The pan and tilt axes of a camera head each need a gear wheel that a small motor drives through a steel worm. The same wheel serves both axes.

- Worm: module 1, single start, right hand, 20 degree flanks, 16 mm pitch diameter, hardened.
- Axes at 90 degrees, 38 mm apart; ratio 60:1.
- Shaft: 24.98 mm, with a flat 8 mm wide and 1 mm deep, centred 11 mm to one side of the worm's axis.
- Along the shaft the wheel is held between stops at 5 mm on the other side and 17 mm on the flat's side.
- A switch 1.5 mm beyond the 5 mm face senses a magnet, 4 mm across and 2 mm thick, at 22 mm radius, a quarter turn clockwise from the shaft's flat as seen from the switch.
- Torque: 3.5 N m steady, 5 N m peak, at up to 10 rpm. Greased for life.
- 240 a year.

Against a hardened steel worm that only slides, bronze is the safe partner: it wears in, and does not seize on a film of old grease. Phosphor bronze is turned with its bore in one chucking, then hobbed at the worm's lead angle of 3.6 degrees.

Sixty teeth of module 1 give the ratio and the 38 mm centres: (60 + 16) / 2. At 5 N m the tooth force is 5 / 0.03 = 167 N. Over a 10 mm face that bends a tooth with about 40 MPa.

The teeth sit centrally over the worm. A hub of 40 mm diameter runs on to the 17 mm stop, and its 7.5 mm wall holds an M5 set screw that meets the shaft's flat. The bore of 25.01 mm slides on by hand, so the wheel can be taken off again. A pocket 4.1 mm across and 2 mm deep sets the magnet flush in the face that looks at the switch.

The model, in CadQuery:

```python
"""Worm wheel."""

import math
import cadquery as cq

MODULE, TEETH, WORM_D, FACE, BACKLASH = 1, 60, 16, 10, 0.06
LEAD = math.pi * MODULE
HELIX = math.degrees(math.atan(MODULE / WORM_D))
WHEEL_HUB_D, WHEEL_HUB_END, WHEEL_SET_Z, MAGNET_R = 40, -17, -11, 22
MAGNET_AT = (0, MAGNET_R)  # it meets the Hall switch at the lower end of the tilt, so that home is always sought downward
SHAFT_D = 25
SEAT_D = SHAFT_D - 0.02
WHEEL_BORE = SEAT_D + 0.03
SIDES = (-1, 1)


def polar(r, angle):
    return r * math.cos(math.radians(angle)), r * math.sin(math.radians(angle))


def turned(section):
    """A section of (radius, z) corners, revolved about z."""
    return cq.Workplane("XZ").polyline(section).close().revolve(360, (0, 0, 0), (0, 1, 0))


def tooth_outline():
    """Involute teeth of 20 degrees, one of them at +x."""
    pitch_r, angle = MODULE * TEETH / 2, math.radians(20)
    radii = (pitch_r - 1.25 * MODULE, pitch_r, pitch_r + MODULE)
    roll = [math.acos(pitch_r * math.cos(angle) / r) for r in radii]
    halves = [math.degrees((LEAD / 2 - BACKLASH) / (2 * pitch_r) + math.tan(angle) - angle - math.tan(a) + a) for a in roll]
    teeth = cq.Workplane("XY", origin=(0, 0, -FACE / 2)).moveTo(*polar(radii[0], -halves[0]))
    for k in range(TEETH):
        at = 360 * k / TEETH
        rising, falling = ([polar(r, at + s * h) for r, h in zip(radii, halves)] for s in SIDES)
        if k:
            teeth = teeth.lineTo(*rising[0])
        teeth = teeth.threePointArc(*rising[1:]).lineTo(*falling[-1]).threePointArc(falling[1], falling[0])
    return teeth.close()


def make_worm_wheel():
    twist = math.degrees(FACE * math.tan(math.radians(HELIX)) / (MODULE * TEETH / 2))
    bore, hub = WHEEL_BORE / 2, WHEEL_HUB_D / 2
    wheel = tooth_outline().twistExtrude(FACE, twist).rotate((0, 0, 0), (0, 0, 1), -twist / 2)
    wheel = wheel.union(turned([(0, WHEEL_HUB_END), (hub - 0.5, WHEEL_HUB_END), (hub, WHEEL_HUB_END + 0.5), (hub, -FACE / 2), (0, -FACE / 2)]))
    wheel = wheel.cut(turned([(0, WHEEL_HUB_END), (bore + 0.5, WHEEL_HUB_END), (bore, WHEEL_HUB_END + 0.5), (bore, FACE / 2 - 0.5), (bore + 0.5, FACE / 2), (0, FACE / 2)]))
    wheel = wheel.cut(cq.Workplane("YZ", origin=(-hub - 1, 0, WHEEL_SET_Z)).circle(5 / 2).extrude(11))
    return wheel.cut(cq.Workplane("XY", origin=(*MAGNET_AT, FACE / 2)).circle(4.1 / 2).extrude(-2))  # the home magnet


result = make_worm_wheel()
```
